- Drives a vertical pipetting rod up and down by rack teeth cut into it.
- Rod: 6 mm round stainless steel, module 0.5 teeth at 20°. Its pitch line lies 10 mm from the motor's shaft, and the teeth are 3.3 mm wide there.
- Motor shaft: 3 mm, with a flat 1.25 mm from its axis. It reaches 13 mm beyond the motor's face; the flat starts at 3 mm.
- The rod's centre plane lies 10.75 mm from that face. A 2 mm mounting plate covers the face.
- The gear goes in through a 22 mm round opening, already fixed to its motor.
- Peak tooth force 27 N, speed up to 400 mm/s, both directions.
- No grease, as open samples stand below.
- 600 a year.

A pitch radius of 10 mm at module 0.5 means 40 teeth. The outside diameter is then 21 mm, which passes the 22 mm opening with 0.5 mm all round.

Brass runs dry against stainless steel and cuts freely. The blank is turned and reamed from bar, then hobbed. The teeth are 4 mm wide, a little more than the rod's. With 3.3 mm in contact and a form factor of 0.39, the peak stress is 27 / (3.3 × 0.5 × 0.39) = 42 MPa, modest for brass.

An M3 set screw on the shaft's flat carries the torque of 27 N × 10 mm = 0.27 N m and lets the gear come off again. It sits in a hub 9 mm across and 4.8 mm long, whose 3 mm wall holds a 3 mm screw without letting it stick out. The hub faces the motor: with the teeth centred on the rod, the whole gear fits on the shaft and stays about 2 mm clear of the plate.

The model, in FreeCAD:

```python
"""Z gear. z = 0 is its toothed end, 12.75 mm from the motor's face, and +z points toward the motor."""

import math
import FreeCAD as App
import Part
from FreeCAD import Vector

X, Z = Vector(1, 0, 0), Vector(0, 0, 1)
SIDES = (-1, 1)
PITCH = {3: 0.5}
MODULE = 0.5
BACKLASH = 0.05
Z_TEETH = 40
SHAFT_D = 3


def involute(module, teeth):
    """A spur gear's outline at 20 degrees, with a tooth on +x."""
    angle, pitch = math.radians(20), module * teeth / 2
    base, tip, root = pitch * math.cos(angle), pitch + module, pitch - 1.25 * module
    roll = lambda r: math.tan(math.acos(min(1, base / r))) - math.acos(min(1, base / r))
    half = (module * math.pi / 2 - BACKLASH) / (2 * pitch) + roll(pitch)
    radii = [max(root, base), (max(root, base) + tip) / 2, tip]
    spot = lambda r, a: Vector(r * math.cos(a), r * math.sin(a), 0)
    step, foot = 2 * math.pi / teeth, half - roll(radii[0])
    edges = []
    for k in range(teeth):
        turn = k * step
        rising, falling = ([spot(r, turn + s * (half - roll(r))) for r in radii] for s in SIDES)
        floor = [spot(root, turn + foot), spot(root, turn + step - foot)] if root < base else []
        edges.append(Part.Arc(*rising).toShape())
        edges.append(Part.makeLine(rising[-1], falling[-1]))
        edges.append(Part.Arc(*falling[::-1]).toShape())
        points = [falling[0], *floor, spot(radii[0], turn + step - foot)]
        edges += [Part.makeLine(a, b) for a, b in zip(points, points[1:])]
    return Part.Face(Part.Wire(edges))


length, bore, hub_d, hub_l, screw = 4, SHAFT_D, 9, 4.8, 3
top, r = length + hub_l, hub_d / 2

part = involute(MODULE, Z_TEETH).extrude(Z * length)
hub = Part.makeCylinder(r, hub_l - 0.3, Vector(0, 0, length))
hub_end = Part.makeCone(r, r - 0.3, 0.3, Vector(0, 0, top - 0.3))
part = part.multiFuse([hub, hub_end]).removeSplitter()

# The shaft's bore, with its sink at the toothed end
part = part.cut(Part.makeCylinder(bore / 2, top + 2, Vector(0, 0, -1)))
part = part.cut(Part.makeCone(bore / 2 + 0.2, bore / 2, 0.2))

# The set screw's thread, from the hub's +x side into the bore
thread = round((hub_d - bore) / 2 + 2.5 * PITCH[screw], 2)
part = part.cut(Part.makeCylinder(screw / 2, thread + 1, Vector(r + 1, 0, length + hub_l / 2), -X))

result = part
Part.show(result)
```
